This shaft carries the lift torque of a sheet loader from a worm gearbox to a coupling inside the column: 17 N m when lifting, 46 N m at the drive's limit, at 200 rpm and in both directions. Taking the column-side end of the gearbox's hollow shaft as datum, that hollow shaft has a 35 mm bore, 124 mm long, with a 10 mm keyway, and a 48 mm washer with an M10 screw closes its outer end; the coupling hub, with a 20 mm bore 25 mm long and a 6 mm keyway, starts 44 mm from the datum on the other side. Between the two it passes a 64 mm hole; 120 are made a year.

Both ends are set by bought bores, so the work lies in the steps between them. The shaft is turned from C45 bar from both ends, then two key seats are milled.

The coupling end is 20 mm in diameter and 25 long. With its 3.5 mm key seat a 16.5 mm core is left, and 46 N m gives 16 x 46 000 / (π x 16.5³) = 52 MPa, which C45 carries easily. A 30 mm body bridges the gap.

A 44 mm collar, 8 mm wide, bears on the end of the hollow shaft and passes the 64 mm hole. The gearbox seat is 34.98 mm and 123 long, 1 mm shorter than the hollow shaft, so the end washer pulls the collar tight before it can touch the shaft's end. The M10 thread is 22 mm deep. Both key seats are 0.02 mm under nominal width, so the keys stay put in reversing.

The model, in CadQuery:

```python
"""Drive shaft. z runs from its coupling end toward the gearbox; the brief's datum, the hollow shaft's column-side end, lies at z = 69."""

import cadquery as cq

PITCH = {3: 0.5, 4: 0.7, 5: 0.8, 6: 1, 8: 1.25, 10: 1.5, 12: 1.75}
TAP_DRILL = {3: 2.5, 4: 3.3, 5: 4.2, 6: 5, 8: 6.8, 10: 8.5, 12: 10.2}
PX = (1, 0, 0)
UP = (0, 0, 1)
COUPLING_HUB = 25
SHAFT_STEPS = ((20, COUPLING_HUB), (30, 36), (44, 8), (34.98, 123))  # diameter and length, from the coupling outward
SHAFT_L = sum(length for _, length in SHAFT_STEPS)
SHAFT_KEYS = ((6, 20, 3.5, 12, 20), (10, 70, 5, 132, 34.98))  # DIN 6885: width, length, depth, middle, on diameter
KEY_PRESS = 0.02  # seats are P9


def tapped(z, d, depth):
    """Blind thread down from z, drilled three pitches deeper."""
    core, drilled = TAP_DRILL[d], depth + 3 * PITCH[d]
    return turned((0, z), (d, z), (d, z - depth), (core, z - depth), (core, z - drilled), (0, z - drilled - 0.3 * core))


def turned(*profile):
    """Revolves (diameter, z) corners about z."""
    return cq.Workplane("XZ").polyline([(d / 2, z) for d, z in profile]).close().revolve(360, (0, 0), (0, 1))


def key_seat(width, length, depth, middle, d):
    """A shaft's key seat, toward +x."""
    floor = cq.Plane(origin=(d / 2 - depth, 0, middle), xDir=UP, normal=PX)
    return cq.Workplane(floor).slot2D(length, width - KEY_PRESS).extrude(depth)


SHAFT_TAP = 22


def shaft_profile():
    (tip, a), (body, b), (collar, c), (seat, _) = SHAFT_STEPS
    tip -= 0.02
    return [(tip - 2, 0), (tip, 1), (tip, a), (body - 1, a), (body, a + 0.5), (body, a + b), (collar, a + b), (collar, a + b + c),
            (seat, a + b + c), (seat, SHAFT_L - 1), (seat - 2, SHAFT_L)]


piece = turned((0, 0), *shaft_profile(), (0, SHAFT_L)).cut(tapped(SHAFT_L, 10, SHAFT_TAP))
for seat in SHAFT_KEYS:
    piece = piece.cut(key_seat(*seat))

result = piece
```
